This part takes 250 W from a processor lid, 50 mm in x and 70 mm in y, and hands it to five heat pipes and the fins above. Datum: centre of the surrounding aluminium frame's underside, z up.

The frame has a window 63 mm in x by 45.4 mm in y. Under it runs a recess, 52 mm wide in x and open along y, with its ceiling at z 1.2. The frame presses the part down there with 1,200 N in all. The fins stand at z 4.5, on frame and part alike.

The pipes' lower legs are flattened to 7.7 × 3 mm. They run along x at y 0, ±8.7 and ±17.4, and may not rise above z 4.5. The face on the lid must stand at least 1 mm below the frame and be flat to 0.08 mm once everything is joined. We need 50,000 a year, for dry air at 35 °C.

Heat has to cross this part with little loss, so it is copper. At 51.4 × 72 mm it covers the lid and has 0.3 mm of play each side in the recess.

A 45 mm wide boss rises through the window to z 4.5 and carries the fins. The shoulders beside it stop at z 1.1, which leaves 0.1 mm for solder under the frame. They are 2.3 mm thick, as the face lies at z −1.2.

Five grooves, 7.8 × 3.1 mm, give each pipe 0.1 mm for solder and keep it below the fins. Ribs of 0.9 mm stay between them, and 2.6 mm of copper lies beneath. The grooves span only 42.6 mm of the lid's 70 mm, so that thickness costs about 250 × 0.0026 / (390 × 0.0426 × 0.05) = 0.8 °C. Heat from the lid's ends loses more, as it must first run sideways through the shoulders.

Grooves and shoulders all run straight along x, so a length sawn from flat bar is milled in simple passes, then nickel-plated for solder. The contact face is fly-cut after soldering, because the heat of the joint can distort it.

CAD program (CadQuery, mm):

```python
"""Contact plate. Its shoulders lie under the frame, which presses it onto the processor. The contact face is fly-cut after soldering."""

import cadquery as cq

DECK = 4.5
RECESS_Z = 1.2
PLATE_X, PLATE_Y, PLATE_Z, BOSS_Y = 25.7, 36, -1.2, 22.5
SOLDER = 0.1  # room for solder over the shoulders and in the grooves
SHOULDER_Z = RECESS_Z - SOLDER
FLAT_W = 7.7
FLAT_H = 3
PIPE_PITCH = 8.7
PIPE_GROOVE_W, PIPE_GROOVE_H = FLAT_W + SOLDER, FLAT_H + SOLDER


plate = (
    cq.Workplane("XY", origin=(0, 0, PLATE_Z))
    .rect(2 * PLATE_X, 2 * PLATE_Y)
    .extrude(SHOULDER_Z - PLATE_Z)
    .faces(">Z")
    .workplane()
    .rect(2 * PLATE_X, 2 * BOSS_Y)
    .extrude(DECK - SHOULDER_Z)
)

grooves = (
    cq.Workplane("YZ", origin=(0, 0, DECK))
    .rarray(PIPE_PITCH, 1, 5, 1)
    .box(PIPE_GROOVE_W, 2 * PIPE_GROOVE_H, 2 * PLATE_X)
    .edges("|X")
    .fillet(FLAT_H / 2)
)

result = plate.cut(grooves)
```
